Six 16 mm posts of a reducer's output carrier, at 33 mm radius and 50, 90, 130, 230, 270 and 310 degrees, end on this flange, which closes the carrier at the motor end and takes half its 833 N m stop torque. Measured back from that joint face, it holds a 90 mm main bearing bore from 0 to 12.5 mm with a 1 mm shim behind, and two 28 mm bearing cups at 27.5 mm on the X axis from 2.5 to 10.5 mm, each backed by a 1.3 mm spacer and a 1.2 mm circlip. Four M8 screws enter the outer posts, 8 × 24 taper pins sit at 33 mm (90 degrees) and 32 mm (270 degrees), a 20 mm shaft runs through the centre with a 28 mm shoulder up to 15.5 mm from the joint, and a fixed wall stands at 18.5 mm; 12,000 a year.

The wall allows 18.5 mm, and I use 17.5, so the flange turns 1 mm clear of it. That depth holds the bearing, the shim and a 4 mm rim of 98 mm diameter that pushes on the shim.

Nothing may stand out at the back, so the M8 heads sink into counterbores 9 mm deep. The central bore is 22 mm, opening into a recess 32 mm wide and 3 mm deep, which gives the shaft's shoulder 1 mm of room endwise.

The material is 42CrMo4, forged, turned and bored, then tempered to 32 HRC. The pins could carry the joint's 416 N m alone: 6.4 kN each, 120 MPa in shear. Their tapered holes go right through, reamed in line with the carrier's, and with the pins in, the main seat and both cup bores are ground together with the carrier's. The wall between cup bore and main seat is 3.5 mm, and 2.3 mm where the circlip groove meets the seat's grinding relief.

The model, in build123d:

```python
"""Hold flange. Z = 0 is its back, toward the motor; the joint face, from which the brief measures, is at Z = 17.5."""

from math import acos, cos, hypot, radians, sin, tan
from build123d import *

MODULE = 1.25
PINION_TEETH = 11
GEAR_TEETH = 33
CRANK_R = MODULE * (PINION_TEETH + GEAR_TEETH) / 2
BAND_H = 20
SHAFT_WAY = 22
MAIN_BORE = 90
MAIN_W = 13
MAIN_STEP = 0.5
TAPER_OD = 28
TAPER_W = 10
WASHER_T = 1
MAIN_SEAT = MAIN_BORE + 0.025
CUP_SEAT = TAPER_OD - 0.02  # N6: any play here would be backlash at the output
BORE_CLIP = (29.4, 1.3, 1.2, 2.9, 4.8, 2)  # DIN 472 28 x 1.2
SHIM_T = 1
SPACER_T = 1.3
M8 = (8, 1.25, 9, 14)
BREAK = 0.3
LEAD_IN = 0.5
RELIEF_W, RELIEF_DEPTH = 2, 0.5  # at each ground shoulder
BAND_Z = 2.5  # above the rear face of the fixed housing's flange, not of this one
POST_H = BAND_H + 2 * MAIN_STEP
POST_R = 33
POST_SPREAD = 40
DOWEL_D = 8
DOWEL_L = 24
DOWEL_TAPER = 1 / 50
DOWEL_GRIP = 0.01
DOWEL_OFFSET = 1  # one pin stands nearer the axis, so the pair goes together one way only
HOLD_D = 98
HOLD_RIM = 4
HOLD_SINK = 9
HOLD_RECESS_D, HOLD_RECESS_DEPTH = 32, 3  # room for the shaft's shoulder, and a way for the grease
HOLD_H = HOLD_RIM + SHIM_T + MAIN_W - MAIN_STEP
CAM_W = BAND_H / 2
ADAPTER_H = 37
PLATE_H = 20
Z_FLANGE = PLATE_H + ADAPTER_H
Z_MID = Z_FLANGE + BAND_Z + BAND_H / 2
Z_HOLD = Z_MID - POST_H / 2 - HOLD_H
CUP_BACK = CAM_W + WASHER_T + TAPER_W  # from the mid plane to the far face of a tapered bearing
HOLD_GROOVE_Z = Z_MID - CUP_BACK - SPACER_T - BORE_CLIP[2] - Z_HOLD


def polar(radius, angle):
    return radius * cos(radians(angle)), radius * sin(radians(angle))


def dowel_hole(height):
    """The diameter of a taper pin's hole at that height above the joint between the carrier's halves."""
    return DOWEL_D - DOWEL_GRIP + (DOWEL_L / 2 - height) * DOWEL_TAPER


CRANKS = [polar(CRANK_R, a) for a in (0, 180)]
DOWELS = [polar(POST_R, 90), polar(POST_R - DOWEL_OFFSET, 270)]
SCREW_POSTS = [polar(POST_R, a + s) for a in (90, 270) for s in (-POST_SPREAD, POST_SPREAD)]
HOLD_OUTSIDE = [(HOLD_D, 0, LEAD_IN), (HOLD_D, HOLD_RIM, BREAK), (MAIN_SEAT, HOLD_RIM), (MAIN_SEAT, HOLD_H, LEAD_IN)]
HOLD_INSIDE = [(HOLD_RECESS_D, 0, BREAK), (HOLD_RECESS_D, HOLD_RECESS_DEPTH), (SHAFT_WAY, HOLD_RECESS_DEPTH, LEAD_IN), (SHAFT_WAY, HOLD_H, LEAD_IN)]


def trace(outline):
    """A closed outline with its corners worked out: (radius, height, centre of the arc that ends there or None)."""
    corners, points = [Vector(c[0] / 2, c[1]) for c in outline], []
    for k, (corner, (_, _, *edge)) in enumerate(zip(corners, outline)):
        if not edge:
            points.append((corner.X, corner.Y, None))
            continue
        back, on = (corners[k - 1] - corner).normalized(), (corners[(k + 1) % len(corners)] - corner).normalized()
        half, rounded = acos(back.dot(on)) / 2, edge[0] == "R"
        leg = edge[1] / tan(half) if rounded else edge[0]
        start, end, centre = corner + back * leg, corner + on * leg, corner + (back + on).normalized() * (leg / cos(half))
        points += [(start.X, start.Y, None), (end.X, end.Y, (centre.X, centre.Y) if rounded else None)]
    return points


def half_section(outside, inside=None):
    """The sketch on XZ between two outlines, or between one outline and the axis."""
    points = trace(outside + (inside or [(0, outside[0][1]), (0, outside[-1][1])])[::-1])
    with BuildSketch(Plane.XZ) as section:
        with BuildLine():
            for (r0, z0, _), (r1, z1, centre) in zip(points, points[1:] + points[:1]):
                if centre:
                    left = (r0 - centre[0]) * (z1 - centre[1]) > (z0 - centre[1]) * (r1 - centre[0])
                    RadiusArc((r0, z0), (r1, z1), hypot(r0 - centre[0], z0 - centre[1]) * (-1 if left else 1))
                else:
                    Line((r0, z0), (r1, z1))
        make_face()
    return section.sketch


def relief(d, z, way):
    """The outline of a grinding relief, from the seat to its shoulder at z; way is 1 if the seat lies above the shoulder."""
    root = d - 2 * RELIEF_DEPTH
    return [(d + 2 * RELIEF_DEPTH, z + way * 1.4 * RELIEF_W), (root, z + way * 0.6 * RELIEF_W), (root, z, "R", RELIEF_DEPTH), (d + 2 * RELIEF_DEPTH, z)]


def relief_section(d, z, way):
    outline = relief(d, z, way)
    return half_section(outline[:2], outline[:1:-1])


def taper_hole(mouth, end):
    """The room of a taper pin between two heights above the joint, with a lead-in at its mouth."""
    with BuildPart() as hole:
        revolve(half_section([(dowel_hole(mouth) + 2 * BREAK, mouth), (dowel_hole(mouth + BREAK), mouth + BREAK), (dowel_hole(end), end)]), Axis.Z)
    return hole.part


with BuildPart() as flange:
    revolve(half_section(HOLD_OUTSIDE, HOLD_INSIDE), Axis.Z)
    revolve(relief_section(MAIN_SEAT, HOLD_RIM, 1), Axis.Z, mode=Mode.SUBTRACT)
    with Locations(Plane.XY.offset(HOLD_H)):
        with Locations(CRANKS):
            CounterSinkHole(CUP_SEAT / 2, CUP_SEAT / 2 + BREAK, HOLD_H, 90)
    with BuildSketch(Plane.XY.offset(HOLD_GROOVE_Z)):
        with Locations(CRANKS):
            Circle(BORE_CLIP[0] / 2)
    extrude(amount=BORE_CLIP[1], mode=Mode.SUBTRACT)
    with Locations(Plane.XY.rotated((180, 0, 0))):
        with Locations(SCREW_POSTS):
            CounterBoreHole(M8[2] / 2, M8[3] / 2, HOLD_SINK)
    with Locations(Plane.XY.offset(HOLD_H)), Locations(DOWELS):
        add(taper_hole(-HOLD_H, 0), mode=Mode.SUBTRACT)

result = flange.part
```
